A roof is needed over the bolted lid of a roadside transformer, to keep rain and hands off the nuts. Take the top edge and rear face of the tank's front plate as datum. The plate is 760 mm wide with 50 mm shoulder radii. Behind it the tank is 740 mm wide; the lid's studs end 14 mm below the datum, the outermost rows 353 mm each side of centre, the lid's side edges lie 368 mm each side of centre with their top 25.8 mm below, the lid flange's underside lies 42 mm below, and the side lifting bosses begin 119 mm below. Two hinge leaves, 38 mm wide and 3 mm thick, lie on the plate's rear face, 168.65 mm each side of centre. A separate rear panel closes the roof 489 mm back. An open hood rests on two rubber stops 455 mm back, with about 110 N on each. 1,200 a year, outdoors.

One sheet bent over the tank leaves no seam on top. I use 2.5 mm S235, powder-coated, and give it the front plate's own outline: 760 mm wide with 50 mm shoulders. Its underside then clears the studs by 11.5 mm under the flat roof, but only by about 3 mm at the shoulders, the lid's edges there by about 2.5 mm, and the tank's sides by 7.5 mm.

The skirts hang 95 mm, which covers the lid's joint and ends 24 mm above the lifting bosses. The sheet starts 0.5 mm behind the plate and runs back 488.5 mm to the rear panel's outer face. The hood's stops are centred only about 32 mm in front of that panel, so it helps to carry them. Two notches in the front edge, 48 mm wide, clear the hinge leaves by 5 mm at each side and 1 mm behind. Laser and press brake make it without a press tool.

The part in CadQuery (millimetres):

```python
"""Weather cap.

z counts from the transformer's base, and y runs back from the front plate's outer face:
the plate's top edge lies at z = 910 and its rear face at y = 5.
"""

import cadquery as cq

WIDTH, HEIGHT, SHOULDER_R = 760, 910, 50
TANK_D = 470
PLATE_T = 5
CAP_Z = 815
CAP_D = TANK_D + 24
SKIN_T = 2.5
HINGE_X = 188
LEAF_W = 38
LEAF_T = 3
LEAF_PLAY = 0.7
FIXED_LEAF_X = HINGE_X - (LEAF_W + LEAF_PLAY) / 2


def arch(inset, bottom, top):
    """A solid block with the front plate's outline and round shoulders, drawn in by inset; it runs from the roof's rear end to 0.5 behind the plate."""
    return (
        across(CAP_D)
        .moveTo(0, bottom)
        .rect(WIDTH - 2 * inset, top - inset - bottom, centered=(True, False))
        .extrude(CAP_D - PLATE_T - 0.5)
        .edges("|Y and >Z")
        .fillet(SHOULDER_R - inset)
    )


def across(y):
    """The upright plane at y; it faces the front."""
    return cq.Workplane("XZ", origin=(0, y, 0))


SIDES = (-1, 1)

notches = (
    cq.Workplane("XY")
    .pushPoints([(side * FIXED_LEAF_X, PLATE_T) for side in SIDES])
    .box(LEAF_W + 10, 2 * LEAF_T + 2, 4 * SKIN_T)
    .translate((0, 0, HEIGHT))
)

cap = arch(0, CAP_Z, HEIGHT).cut(arch(SKIN_T, CAP_Z, HEIGHT)).cut(notches)

result = cap
```
